- First gear on a toy car's wheel motor. Four a car, 800,000 a year.
- Datum: the motor's front face, z 0.
- Motor shaft: 1.0 mm, ending at z 4.5. A straight knurl of 1.08 mm runs from z 2.1 to the end. The motor's bearing boss reaches z 1.1.
- Drives a gear of 27 teeth, module 0.4, 20°, shifted -0.35, at 7.2 mm centres. Its 2 mm face lies at z 1.8 to 3.8, and floats a few tenths either way.
- 10,000 rpm at work, 15,000 free. Torque at most 0.52 mN·m, reversing often.
- It must hold on the shaft without glue.

At 7.2 mm centres the 27-tooth gear leaves room for 9 teeth, a 3:1 step. So few teeth would be badly undercut, so they are shifted out by 0.35 module. That thickens their roots.

The load is small: 0.52 mN·m / 1.8 mm = 0.29 N. Speed and noise matter more, so the pinion is acetal, moulded in one piece.

The grip decides the rest. The 0.98 mm bore is pressed over the 1.08 mm knurl, which bites in. Between bore and tooth root stay 1.44 - 0.49 = 0.95 mm to hold that press. A lead-in, 0.3 mm deep, starts the pinion straight.

It is 3 mm long, from z 1.6 to 4.6. This covers the gear at its middle position, grips all 2.4 mm of the knurl, and stays 0.5 mm off the motor's boss.

CAD program (CadQuery, mm):

```python
"""Pinion. Its z 0 is the end toward the motor, 1.6 mm in front of the motor's face."""

import math
import cadquery as cq

MOTOR_BORE = 0.98
MODULE = 0.4
PINION = 9
SHIFT = 0.35
BACKLASH = 0.08
PINION_W = 3


def polar(r, angle):
    return r * math.cos(math.radians(angle)), r * math.sin(math.radians(angle))


def teeth(module, count, backlash=BACKLASH, shift=SHIFT):
    """An involute pinion's outline, a tooth on +x. Pinions are shifted out and their wheels in."""
    pitch, angle = module * count / 2, math.radians(20)
    addendum, dedendum = 0.95, 1.25
    base, root, tip = pitch * math.cos(angle), pitch + module * (shift - dedendum), pitch + module * (shift + addendum)

    def involute(r):
        a = math.acos(min(base / r, 1))
        return math.tan(a) - a

    def half(r):
        thickness = module * (math.pi / 2 + 2 * shift * math.tan(angle)) - backlash / 2
        return math.degrees(thickness / (2 * pitch) + involute(pitch) - involute(r))

    middle = (base + tip) / 2
    outline = cq.Workplane("XY").moveTo(*polar(root, -half(root)))
    for at in (k * 360 / count for k in range(count)):
        outline = (
            outline
            .lineTo(*polar(base, at - half(base)))
            .threePointArc(polar(middle, at - half(middle)), polar(tip, at - half(tip)))
            .threePointArc(polar(tip, at), polar(tip, at + half(tip)))
            .threePointArc(polar(middle, at + half(middle)), polar(base, at + half(base)))
            .lineTo(*polar(root, at + half(root)))
            .threePointArc(polar(root, at + 180 / count), polar(root, at + 360 / count - half(root)))
        )
    return outline.close()


def motor_bore(length):
    """The shaft's knurl bites into it; it has a lead-in at z = 0."""
    r = MOTOR_BORE / 2
    return (
        cq.Workplane("XZ")
        .polyline([(0, 0), (r + 0.2, 0), (r, 0.3), (r, length), (0, length)])
        .close()
        .revolve(360, (0, 0), (0, 1))
    )


result = teeth(MODULE, PINION).extrude(PINION_W).cut(motor_bore(PINION_W))
```
